One hand sets flow and temperature on a bath mixer by lifting and swinging this part. Heights are from the tilt axis of the cartridge's stem.

- Stem: 9 mm square, top at 24 mm; tilts 0 to 25°, swings 45° each way.
- Below: a dome of 20.5 mm radius centred on the tilt axis, standing on a 42 mm round tower whose top is at height 0. The dome is cut off flat at 12.8 mm and has a 31 mm round opening there for the stem and its socket; the cartridge's lock nut inside it ends at 7 mm. Reach over the dome and touch none of the three at any setting; do not drop below the tower's top.
- Moving the stem takes up to 1 Nm; the hand should need no more than 20 N.
- Misuse: 100 N at the far end.
- Must come off for cartridge changes, with no fixing in sight.
- Wet, soapy hands; bathroom cleaners. 30,000 a year.

1 Nm at 20 N needs at least 50 mm of lever. This one reaches 74 mm from the swing axis when down and 52 mm at full lift, so the hand gives 14 to 19 N.

Pressure die-cast zinc, chromed, suits a hollow shape with a socket and a slot. A 44 mm cup fits over the dome and leaves its foot in sight. Lifting the front lowers the cup's back, so the rim is cut on a 6.5° slant, higher at the back. At full lift it ends about 0.8 mm above the tower's top.

The square socket takes 11 mm of stem, with 0.12 mm of play at its inner end and a little more at the mouth for draft. An M4 grub screw through its front wall takes up the play. The screw is reached through a 5.5 mm hole in the front of the cup, under the loop. The cup is thickened to 5 mm there, so a snap-in plug can hide the hole.

The loop is 28 mm wide with a 12 mm slot. Its underside is dished towards the slot, which takes out more zinc.

CAD program (CadQuery, mm):

```python
"""Lever."""

import math

import cadquery as cq

GRUB_D, GRUB_L, CAST_PLAY = 4, 5, 0.12
STEM = 9
STEM_H = 24
CUP_D = 44
RIM_H = 8.5
RIM_SLANT = 6.5
LEVER_TOP = 41
LEVER_EDGE = 5
GRUB_H = 19
LOOP_W, LOOP_L, LOOP_UNDER, LOOP_EDGE, SLOT_W, SLOT_FROM, SLOT_TO, DISH_W, DISH_TOP = 28, 74, 34.3, 1.2, 12, 26.5, 68, 22.5, 39.5
CUP_WALL = 1.4
ROOF_T = 2.6
PLUG_HOLE = 5.5
PLUG_PAD = 5
SOCKET_FROM = 13
SOCKET_FRONT = STEM / 2 + GRUB_L
SOCKET_WALL = 2.2


def rounded(width, length, radius, y, z):
    """Rounded rectangle, centred at (0, y) on height z."""
    return cq.Sketch().rect(width, length).vertices().fillet(radius).reset().moved(cq.Location((0, y, z)))


def cone(bottom, top, height, y=0, z=0):
    """Upright cone from its two radii, standing at (0, y, z)."""
    return cq.Workplane(obj=cq.Solid.makeCone(bottom, top, height, cq.Vector(0, y, z), cq.Vector(0, 0, 1)))


tapped = True

middle, length = -(SLOT_FROM + SLOT_TO) / 2, SLOT_TO - SLOT_FROM
roof, back = LEVER_TOP - ROOF_T, STEM / 2 + SOCKET_WALL

# Top plate of cup and loop
disc = cq.Workplane("XY", origin=(0, 0, LOOP_UNDER)).circle(CUP_D / 2).extrude(LEVER_TOP - LOOP_UNDER)
body = (
    cq.Workplane("XY")
    .placeSketch(rounded(LOOP_W, LOOP_L, 11, -LOOP_L / 2, LOOP_UNDER))
    .extrude(LEVER_TOP - LOOP_UNDER)
    .union(disc)
    .edges("|Z")
    .filter(lambda e: -CUP_D / 2 < e.Center().y < -LOOP_W / 2)
    .fillet(2)
)
body = body.faces(">Z").edges().fillet(LEVER_EDGE)
body = body.faces("<Z").edges().fillet(LOOP_EDGE)

# Cup, with its rim cut higher at the back
body = body.union(cone(CUP_D / 2 - 0.35, CUP_D / 2 - 0.02, LOOP_UNDER + LOOP_EDGE + 0.3))
room = (
    cone(CUP_D / 2 - CUP_WALL, CUP_D / 2 - CUP_WALL - 0.65, roof)
    .faces(">Z")
    .edges()
    .fillet(3)
    .cut(cone(CUP_D / 2, CUP_D / 2 + 0.7, roof, PLUG_PAD - CUP_D, SOCKET_FROM))  # pad behind the plug
)
below_rim = (
    cq.Workplane("XY")
    .rect(2 * CUP_D, 2 * CUP_D)
    .extrude(-CUP_D)
    .rotate((0, 0, 0), (1, 0, 0), RIM_SLANT)
    .translate((0, 0, RIM_H))
)
body = body.cut(room).cut(below_rim)

# Slot, dished from below
slot = rounded(SLOT_W, length, 5, middle, DISH_TOP)
dish = cq.Workplane("XY").placeSketch(rounded(DISH_W, length + 6, 10, middle + 0.3, LOOP_UNDER), slot).loft()
body = body.cut(dish).cut(cq.Workplane("XY").placeSketch(slot).extrude(2))
slot_edges = [e for wire in body.faces(">Z").val().innerWires() for e in wire.Edges()]
body = body.newObject(slot_edges).fillet(0.8)

# Socket for the cartridge's 9 mm stem
socket_h = roof - SOCKET_FROM + 0.5
socket_y = (back - SOCKET_FRONT) / 2
draft = socket_h * math.tan(math.radians(0.8))
socket = (
    cq.Workplane("XY")
    .placeSketch(
        rounded(2 * back, back + SOCKET_FRONT, SOCKET_WALL, socket_y, SOCKET_FROM),
        rounded(
            2 * (back + draft),
            back + SOCKET_FRONT + 2 * draft,
            SOCKET_WALL + draft,
            socket_y,
            SOCKET_FROM + socket_h,
        ),
    )
    .loft()
)
stem = STEM + CAST_PLAY
mouth = stem + 2 * (STEM_H - SOCKET_FROM) * math.tan(math.radians(0.6))
stem_hole = (
    cq.Workplane("XY", origin=(0, 0, SOCKET_FROM))
    .rect(mouth, mouth)
    .workplane(offset=STEM_H - SOCKET_FROM)
    .rect(stem, stem)
    .loft()
)
body = (
    body.union(socket)
    .cut(stem_hole)
    .cut(cone((STEM - 0.4) / 2, (STEM - 1.2) / 2, roof - STEM_H, z=STEM_H))
)
if tapped:
    grub = cq.Workplane("XZ", origin=(0, 0, GRUB_H)).circle(GRUB_D / 2).extrude(SOCKET_FRONT + 1)
    plug = (
        cq.Workplane("XZ", origin=(0, -(SOCKET_FRONT + 1), GRUB_H))
        .circle(PLUG_HOLE / 2)
        .extrude(CUP_D - SOCKET_FRONT - 1)
    )
    body = body.cut(grub).cut(plug)

result = body
```
